A gripper on an underwater arm has two fingers that must open for a 60 mm round object and hold 10 kg; 24 fingers a year. Take a finger's 8 mm pivot pin as datum, with the jaw's centre plane 14 mm to its side: on that plane a 6 mm cross pin moves from 4.5 mm behind the pivot (shut) to 4.5 mm ahead (open), and drives each finger through a block 9 mm square and 14 mm high, which lies 6 to 20 mm from mid-height, on opposite sides for the two fingers. The plates above and below are 40.4 mm apart, the middle 11 mm of height on the centre plane belongs to the pull rod's head, and the closing pull is up to 1.43 kN for each finger.

The pin's 9 mm stroke at 14 mm from the pivot swings a finger by 2 x atan(4.5 / 14) = 36°. With tips 54 to 64 mm ahead of the pivot, the pair then opens 68 mm at the narrow edge.

Each finger is milled from a 6061 block, 40 mm high, anodised and tumbled. Its slotted tail occupies only the outer 14 mm of that height. Turned over, the same piece is the other finger, and the two tails pass with the rod's head between them.

The slot is 9.1 mm wide for the block. Closing bends the rear prong, which is therefore 6 mm thick at its end against 4.5 mm in front. Its back tapers toward the pivot and leaves 4.9 mm at the slot's rounded inner corner, 6.3 mm from the cross pin. There it carries about 1,500 N x 6.3 mm / 56 mm³ = 169 MPa; 6061-T6 yields at about 240 MPa, 1.4 times as much.

Shut, the flat tips leave 0.2 mm between them; on anything thicker they press with up to about 370 N. A hollow behind them, 11 mm deep in each finger, holds rope or thin bar.

The part in FreeCAD (millimetres):

```python
"""Finger."""

import math
import FreeCAD as App
import Part
from FreeCAD import Vector

JAW_STROKE = 9
FINGER_Y = 14
FINGER_L = 64
FINGER_H = 40
FINGER_TAIL_Z = 6
SLIDER_W = 9
FINGER_TAIL_L = 18
PRONGS = (6, 4.5)
SLOT_FLOOR = 7.2
Z = Vector(0, 0, 1)


def polar(radius, angle):
    return Vector(radius * math.cos(math.radians(angle)), radius * math.sin(math.radians(angle)), 0)


def outline(points, radius=0):
    """A polygon with rounded corners; a third number gives a corner its own radius."""
    corners = [Vector(p[0], p[1], 0) for p in points]
    ends, arcs = [], []
    for i, corner in enumerate(corners):
        r = points[i][2] if len(points[i]) > 2 else radius
        if not r:
            ends.append((corner, corner))
            arcs.append(None)
            continue
        before = (corners[i - 1] - corner).normalize()
        after = (corners[(i + 1) % len(corners)] - corner).normalize()
        half = before.getAngle(after) / 2
        start = corner + before * (r / math.tan(half))
        end = corner + after * (r / math.tan(half))
        middle = corner + (before + after).normalize() * (r / math.sin(half) - r)
        ends.append((start, end))
        arcs.append(Part.Arc(start, middle, end).toShape())
    edges = []
    for i, arc in enumerate(arcs):
        if arc:
            edges.append(arc)
        edges.append(Part.LineSegment(ends[i][1], ends[(i + 1) % len(ends)][0]).toShape())
    return Part.Face(Part.Wire(edges))


TAIL_ANGLE = math.degrees(math.atan2(-FINGER_Y, -JAW_STROKE / 2))  # from the finger's pin to the cross pin, shut

shut = 0.1 - FINGER_Y
bottom = Vector(0, 0, -FINGER_H / 2)
knuckle = Part.makeCylinder(8, FINGER_H, bottom, Z, 180).rotated(Vector(0, 0, 0), Z, 90)
body = outline([(0, 8), (36, 8, 20), (FINGER_L, -4, 8), (FINGER_L, shut), (FINGER_L - 10, shut), (40, -3, 6.5), (29, -3, 6.5), (22, shut + 1), (17, shut + 1), (13, -8, 6.5), (0, -8)])
body = body.translated(bottom).extrude(Z * FINGER_H)
finger = body.fuse(knuckle).removeSplitter()

end, back, front = polar(FINGER_TAIL_L, TAIL_ANGLE), polar(SLIDER_W / 2 + PRONGS[0], TAIL_ANGLE - 90), polar(SLIDER_W / 2 + PRONGS[1], TAIL_ANGLE + 90)
root = front - end * ((8 + front.y) / end.y)
tail = outline([(p.x, p.y, r) for p, r in ((polar(8, TAIL_ANGLE - 98), 0), (end + back, 1.5), (end + front, 1.5), (root, 2.5))] + [(9.5, -8), (9.5, 0)])
tail = tail.translated(Z * FINGER_TAIL_Z).extrude(Z * (FINGER_H / 2 - FINGER_TAIL_Z))
finger = finger.fuse(tail).removeSplitter()

x, y = FINGER_TAIL_L - SLOT_FLOOR, (SLIDER_W + 0.1) / 2
slot = outline([(-x, -y), (x, -y), (x, y), (-x, y)], 2.2)
slot = slot.rotated(Vector(0, 0, 0), Z, TAIL_ANGLE).translated(end + Z * FINGER_TAIL_Z).extrude(Z * FINGER_H)
finger = finger.cut(slot)
finger = finger.cut(Part.makeCylinder(8 / 2, FINGER_H, bottom))

result = finger.removeSplitter()
Part.show(result)
```
